Keep dust and weld spatter out of a robot joint at its moving seam. The gear inside has its own grease seal, so yours only has to exclude dirt, with as little drag as possible.

Take the joint's driven face as z = 0. A hard-anodised aluminium rim, 110 mm in diameter, turns with that face and reaches up to z = 4.5. The gear behind it has the same diameter. Round it stands the housing, with a seat of 113 mm bore that ends at a shoulder at z = 7. The seam between face and housing is 0.5 mm wide. The joint turns at up to 180°/s, either way, and is to reach IP54. We need 600 a year.

There is 1.5 mm between rim and seat, too little for a standard shaft seal. So this is one piece of moulded NBR without a metal case, bonded into the seat against the shoulder.

The body is 1.2 mm thick and runs from z = 3.4 to 7. Its 110.6 mm bore leaves 0.3 mm to the turning gear. From it a 0.9 mm lip leans inward and toward the seam, so dirt coming in meets its outer side. The tip, at z = 1, is moulded 109.6 mm across and bends out by 0.2 mm on the 110 mm rim. A gap behind the lip lets it give.

Drag stays small. With rubber of 8 MPa the lip presses with about 0.02 N per mm, 7 N round the whole rim. Even at a friction coefficient of one that is under 0.4 N m. Rubbing speed is only 0.17 m/s.

The part in FreeCAD (millimetres):

```python
"""Large output seal."""

import FreeCAD as App
import Part
from FreeCAD import Vector

SEAL_SEAT = 113  # bore round output seal
GEAR_D = 110  # size 25 gear
SEAL_TOP, SEAL_ROOT, SEAL_TIP, SEAL_LIP, SEAL_PRESS = 7, 3.4, 1, 0.9, 0.2  # heights of the output seal, its lip's thickness and how far that is bent


def half_section(profile):
    points = [Vector(d / 2, 0, z) for d, z in profile]
    return Part.Face(Part.makePolygon(points + points[:1]))


def output_seal_profile():
    """Bonded in the housing's mouth. Its thin lip points at the seam and wipes the output plate, with about 0.02 N a mm; the gear's own seal keeps the grease in."""
    back, lip = GEAR_D + 0.6, GEAR_D - 2 * SEAL_PRESS
    return [(SEAL_SEAT, SEAL_ROOT), (SEAL_SEAT, SEAL_TOP), (back, SEAL_TOP), (back, SEAL_ROOT), (lip, SEAL_TIP), (lip + 2 * SEAL_LIP, SEAL_TIP), (back + 2 * SEAL_LIP, SEAL_ROOT)]


profile = output_seal_profile()

result = half_section(profile).revolve(Vector(0, 0, 0), Vector(0, 0, 1), 360)
Part.show(result)
```
